A disruptor's mount is held against the outside of a robot's wrist, which has two 6 mm aluminium side plates with 50 mm between them. This part fills the space between the plates, so that the recoil reaches both of them. Two are used, one above and one below a motor 38 mm in diameter that lies lengthwise between the plates. For each part, two M6 screws run across from the far plate into the mount. They are 26 mm apart lengthwise, and their centres are 26 mm from the motor's axis. The mount is 40 mm long. The shot pushes it back with 2.3 kN, 49 mm outside the near plate. Each screw is tightened to about 6 kN. Production is 50 a year.

Without something solid between the plates, tightening the screws would pull the plates together and the near one would take the recoil alone. A plain block cures both, milled from 6061 to 40 × 12 × 50 mm. The 50 mm length is the one to hold closely, because it has to match the plates' spacing.

The motor decides the thickness. From the screw line to its surface is 26 - 19 = 7 mm, so a 12 mm bar leaves 1 mm of clearance. Its 40 mm width backs the whole length of the mount.

Two 6.6 mm holes run through it, 26 mm apart, with 2.7 mm of metal on either side. The screws press it with 12 kN on about 410 mm², 29 MPa. The recoil's moment of 2.3 × 49 = 113 N·m asks about 1.6 kN of the most loaded screw, so the joint stays closed.

CAD program (OpenSCAD, mm):

```openscad
// Tool bar.

$fn = 96;

CLEAR_6 = 6.6;
NOSE_X = 25;
TOOL_L = 40;
TOOL_SCREW = 13;
TOOL_BAR_T = 12;
eps = 0.01;

// Through holes along z.
module holes(d, points) {
    for (p = points)
        translate(p)
            cylinder(d = d, h = 2 * NOSE_X + 2 * eps, center = true);
}

// two of these lead the recoil into both nose plates
module bar() {
    difference() {
        cube([TOOL_L, TOOL_BAR_T, 2 * NOSE_X], center = true);
        holes(CLEAR_6, [[-TOOL_SCREW, 0, 0], [TOOL_SCREW, 0, 0]]);
    }
}

bar();
```
